Top cover of a robotic mower: visible, in sun and rain, 60,000 a year. It must come off from above while the sealed lid under it stays shut. Datum: ground under the rear axle's middle, nose −y.

- Lid posts at x ±84: z 251 at y −395, 266.5 at −250, 270.4 at −90. On each stands a locating pin, Ø2.9 and 3 high.
- Lid screw bosses: x ±38, z 254.8 at y −398 and 261.8 at −345; x ±60, z 254.5 at y 55.
- Shell opening, half width: 157 at y −443, 129 at −205, 124 at 0. It ends at y 101 at the tail.
- Fascia under the roof's front edge: face at y −480, top at z 251.7 in the middle.
- Hinged hatch, 118 narrowing to 102 wide, y −433 to −333, over a Ø22 switch at y −372; a finger must get behind it. Its Ø5 hinge pins lie in the lid at y −419, z 260.4, so its front edge swings down as it opens.
- Stop key 95 × 42 at y −295, pushed up by springs; its side tabs (top z 272, x 46.5 to 51.5) need an upper stop.
- Display 90 × 66 at y −234, flush at z 286.6.
- Two Ø9 rain sensors at x ±7.5, y −175.
- Antenna cap 138 × 160 at y −75.

A white part in full sun points to ASA, moulded 3 mm thick. The surface is flat across the middle with chamfered sides, and arches lengthwise to z 290 at y −120, so rain runs off.

Six posts stand on the lid's posts and carry a hand's weight. Six screws hold the roof. Four sit under the hatch, and the two at the tail lie in wells that plugs can close. All are reached from above, and none shows.

Under the hatch is a tray 11 mm deep with 2 mm walls. It runs 9 mm past the hatch's rear edge, and it is open at the front so that water drains. Those 9 mm alone take only a fingertip, not an adult's finger, which is up to about 15 mm thick, and the stop key's opening, 7 mm further back, leaves the tray too little room to grow: with its 2 mm wall, the gap would be 14 mm at most. So, before the roof is made, the hatch's designer is asked for a notch 25 mm wide and 7 mm deep in the middle of the hatch's rear edge, which makes the room 16 mm. The hatch doesn't have this notch yet: its rear edge is still straight, and until it is notched, a finger doesn't get behind it. The two small posts on which the hatch rests stand at x ±24, clear of the notch. A 25 mm hole lets the switch through.

The openings leave about 1 mm round key, display and cap. Two small blocks beside the key's opening reach down to z 272 and stop its tabs. Shallow dishes round the display and the rain sensors blend them into the surface.

The part in CadQuery (millimetres):

```python
"""Roof."""

import math
import cadquery as cq

WALL = 3
DRAFT = 1.0
CREST_Y, CREST_Z, NOSE_R, TAIL_R = -120, 290, 1900, 750
ROOF_ROWS = [(-490, 101, 156, 18), (-425, 95, 148, 16.5), (-300, 85, 134, 15), (-200, 80, 124, 13), (-120, 78, 120, 12),
             (-40, 78, 120, 12), (34, 77, 119, 12), (105, 72, 115, 12)]
ROOF_FRONT, ROOF_BACK = -482, 95
ROOF_PLAN = [(112, ROOF_FRONT, 6), (152, -427, 0), (152, 30, 0), (106, 84, 25), (70, ROOF_BACK, 60)]
CABIN_DROP = 20
ROOF_POSTS, TRAY_SCREWS, TAIL_SCREWS, ROOF_FOOT = [(84, -395), (84, -250), (84, -90)], [(38, -398), (38, -345)], [(60, 55)], 4.6  # the roof comes off with the lid shut
SWITCH_Y = -372
PILOT = 3.3
CLEAR = 4.8
HATCH_PLAN = [(59, -433, 6), (51, -333, 6)]
TRAY_FRONT, TRAY_DEPTH, TRAY_WALL, FINGER_ROOM = -408, 11, 2, 8  # the recess under and behind the hatch
KEY_Y = -295
KEY_HALF_X = 47.5
KEY_HALF_Y = 21
KEY_FOOT = 269
KEY_TAB = 15
PANEL_Y = -234
PANEL_HALF_X = 45
PANEL_HALF_Y = 33
ELECTRODE_X = 7.5
ELECTRODE_Y = -175
CAP_PLAN = [(57, -155), (69, -143), (69, -7), (57, 5)]


def tan(degrees):
    return math.tan(math.radians(degrees))


def between(rows, at):
    """The value at a place, on straight lines through rows of (place, value)."""
    (a, p), (b, q) = next(((r, s) for r, s in zip(rows, rows[1:]) if at <= s[0]), rows[-2:])
    return p + (q - p) * (at - a) / (b - a)


def both_sides(half):
    """Places or corners on the +x side, and their mirror images."""
    return [*half, *((-p[0], *p[1:]) for p in reversed(half))]


def rectangle(x0, x1, y0, y1, r=0):
    return [(x0, y0, r), (x1, y0, r), (x1, y1, r), (x0, y1, r)]


def outline(corners, z=0, grow=0):
    """A closed wire through corners (x, y, radius), anticlockwise, grown outward by grow."""
    turns = []
    for k, (x, y, *r) in enumerate(corners):
        here = cq.Vector(x, y)
        before = (here - cq.Vector(*corners[k - 1][:2])).normalized()
        after = (cq.Vector(*corners[(k + 1) % len(corners)][:2]) - here).normalized()
        out = cq.Vector(before.y + after.y, -before.x - after.x) * (1 / (1 + before.dot(after)))
        here = here + out * grow
        if r and r[0]:
            hand = math.copysign(1, before.cross(after).z)
            radius, half = max(r[0] + hand * grow, 0.3), before.getAngle(after) / 2
            run = radius * math.tan(half)
            middle = here - out.normalized() * (hand * radius * (1 / math.cos(half) - 1))
            turns.append((here - before * run, middle, here + after * run))
        else:
            turns.append((here,))
    path = cq.Workplane("XY", origin=(0, 0, z)).moveTo(turns[0][0].x, turns[0][0].y)
    for turn, following in zip(turns, turns[1:] + turns[:1]):
        if len(turn) == 3:
            path = path.threePointArc(turn[1], turn[2])
        path = path.lineTo(following[0].x, following[0].y)
    return path.close().val()


def prism(corners, z0, z1, grow=0, draft=DRAFT):
    """The outline at z0, drawn in by the draft toward z1."""
    if not draft:
        return cq.Solid.extrudeLinear(outline(corners, z0, grow), [], cq.Vector(0, 0, z1 - z0))
    return cq.Solid.makeLoft([outline(corners, z0, grow), outline(corners, z1, grow - abs(z1 - z0) * tan(draft))], True)


def block(x0, x1, y0, y1, z0, z1, r=0, draft=0):
    return prism(rectangle(min(x0, x1), max(x0, x1), min(y0, y1), max(y0, y1), r), z0, z1, draft=draft)


def post(x, y, z0, z1, d, draft=DRAFT):
    """A boss or cored hole along z: d across at z0, narrower toward z1."""
    seat, way, height = cq.Vector(x, y, z0), cq.Vector(0, 0, z1 - z0), abs(z1 - z0)
    if draft:
        return cq.Solid.makeCone(d / 2, d / 2 - height * tan(draft), height, seat, way)
    return cq.Solid.makeCylinder(d / 2, height, seat, way)


def one(shape):
    """The largest solid that an operation left."""
    return max(shape.Solids(), key=lambda s: s.Volume())


def bodies(shapes):
    """Several solids, to be joined or cut at once."""
    return cq.Workplane("XY").newObject(shapes)


def crest(y):
    """The height of the roof's middle."""
    radius = NOSE_R if y < CREST_Y else TAIL_R
    return CREST_Z - radius + math.sqrt(radius**2 - (y - CREST_Y) ** 2)


def under_crest(drop, floor=150):
    """All that lies deeper than drop under the roof's middle line."""
    front, back = ROOF_ROWS[0][0], ROOF_ROWS[-1][0]
    top = lambda y: (y, crest(y) - drop)
    return (
        cq.Workplane("YZ", origin=(-170, 0, 0))
        .moveTo(*top(front))
        .threePointArc(top((front + CREST_Y) / 2), top(CREST_Y))
        .threePointArc(top((CREST_Y + back) / 2), top(back))
        .lineTo(back, floor)
        .lineTo(front, floor)
        .close()
        .extrude(340)
        .val()
    )


def roof_sections(top, bottom=None):
    """Sections across the roof between two depths under its surface; with no bottom, all that lies below."""
    wires = []
    for k in range(15):
        y = ROOF_ROWS[0][0] + k * (ROOF_ROWS[-1][0] - ROOF_ROWS[0][0]) / 14
        flat, edge, fall = (sum(between([(r[0], r[i]) for r in ROOF_ROWS], y + dy) for dy in (-25, 0, 25)) / 3 for i in (1, 2, 3))
        line = lambda drop: both_sides([(edge, y, crest(y) - fall - drop), (flat, y, crest(y) - drop)])
        if bottom is None:
            points = both_sides([(edge, y, 200), *line(top)[:2]])
        else:
            points = line(top) + line(bottom)[::-1]
        wires.append(cq.Wire.makePolygon([cq.Vector(*p) for p in points], close=True))
    return wires


def roof_seat(y):
    """The height at which a post of the roof stands on the lid."""
    return round(crest(y) - CABIN_DROP + 1, 1)


def screw_seat(y):
    """The height of the face under the head of a roof screw."""
    return round(crest(y) - TRAY_DEPTH + 0.8, 1)


def hatch_opening(depth):
    """The roof's opening for the hatch, with room for a fingertip behind it, which a notch in the hatch has yet to widen for a finger, down to the tray's floor; or, with a depth, the tray's outside: depth beyond the walls and 1.5 times that under the floor."""
    (front_x, front_y, r), (back_x, back_y, _) = HATCH_PLAN
    plan = both_sides([(front_x, front_y, r), (back_x - 0.6, back_y + FINGER_ROOM, r)])
    return one(prism(plan, 290, 240, 1.2 + depth).cut(under_crest(TRAY_DEPTH + depth * WALL / TRAY_WALL)))


def behind_tray_front():
    """The tray is open to the front, where the hatch swings down and the rain runs off."""
    corners = [(TRAY_FRONT + 3, 240), (KEY_Y, 240), (KEY_Y, 295), (TRAY_FRONT - 3, 295)]
    return cq.Workplane("YZ").polyline(corners).close().extrude(80, both=True).val()


def key_plan():
    return rectangle(-KEY_HALF_X, KEY_HALF_X, KEY_Y - KEY_HALF_Y, KEY_Y + KEY_HALF_Y, 6)


def panel_plan():
    return rectangle(-PANEL_HALF_X, PANEL_HALF_X, PANEL_Y - PANEL_HALF_Y, PANEL_Y + PANEL_HALF_Y, 6)


def roof_plane(y):
    """The plane that touches the roof's middle line at y."""
    return cq.Plane(origin=(0, y, crest(y)), xDir=(1, 0, 0), normal=(0, crest(y - 0.5) - crest(y + 0.5), 1))


roof = cq.Workplane(obj=cq.Solid.makeLoft(roof_sections(0, WALL))).intersect(
    cq.Workplane(obj=prism(both_sides(ROOF_PLAN), 200, 300, draft=0))
)

posts = [post(x, y, roof_seat(y), 295, 7, -DRAFT) for x, y in both_sides(ROOF_POSTS)]
posts += [post(x, y, screw_seat(y) - ROOF_FOOT, 295, 13.6, -DRAFT) for x, y in both_sides(TAIL_SCREWS)]
posts += [block(side * (KEY_HALF_X + 1.5), side * (KEY_HALF_X + 3), KEY_Y - KEY_TAB + 0.5, KEY_Y + KEY_TAB - 0.5, KEY_FOOT + WALL, 295, draft=-DRAFT) for side in (1, -1)]  # the key's upper stops
under_roof = cq.Solid.makeLoft(roof_sections(WALL / 2))
roof = roof.union(bodies([one(p.intersect(under_roof)) for p in posts]))

tray = one(hatch_opening(TRAY_WALL).intersect(behind_tray_front())).intersect(under_crest(WALL / 2))
roof = roof.union(bodies([tray]))

openings = [hatch_opening(0), prism(key_plan(), 240, 300, 0.8, 0), prism(panel_plan(), 240, 300, 0.8, 0), prism(both_sides(CAP_PLAN), 240, 300, 0.7, 0)]
openings += [post(side * ELECTRODE_X, ELECTRODE_Y, 240, 300, 9.8, 0) for side in (1, -1)]
roof = roof.cut(bodies(openings))

dish = rectangle(-PANEL_HALF_X, PANEL_HALF_X, -PANEL_HALF_Y, PANEL_HALF_Y, 6)  # shallow blends round the display and the electrodes
blends = [prism(dish, 0.2, -1.5, 7, 76).moved(roof_plane(PANEL_Y).location)]
blends += [post(side * ELECTRODE_X, 0, 0.2, -1.2, 14, 60).moved(roof_plane(ELECTRODE_Y).location) for side in (1, -1)]
roof = roof.cut(bodies(blends))

roof = roof.union(bodies([post(x, y, screw_seat(y) - 2, z, 11) for x, y in both_sides(TRAY_SCREWS) for z in (screw_seat(y), screw_seat(y) - ROOF_FOOT)]))

rest_y = HATCH_PLAN[1][1] - 4
rests = [one(post(side * 24, rest_y, crest(rest_y) - TRAY_DEPTH - 1, 290, 3.4).intersect(under_crest(WALL))) for side in (1, -1)]  # the hatch rests here
roof = roof.union(bodies(rests))

holes = [post(x, y, roof_seat(y), roof_seat(y) + 13, PILOT, 0.5) for x, y in both_sides(ROOF_POSTS)]
holes += [post(0, SWITCH_Y, 250, 270, 25, 0)]
holes += [post(x, y, screw_seat(y), 295, 9.6, -0.6) for x, y in both_sides(TAIL_SCREWS)]
holes += [post(x, y, screw_seat(y) + 1, 240, CLEAR, 0) for x, y in both_sides(TRAY_SCREWS + TAIL_SCREWS)]
roof = roof.cut(bodies(holes))

result = roof
```
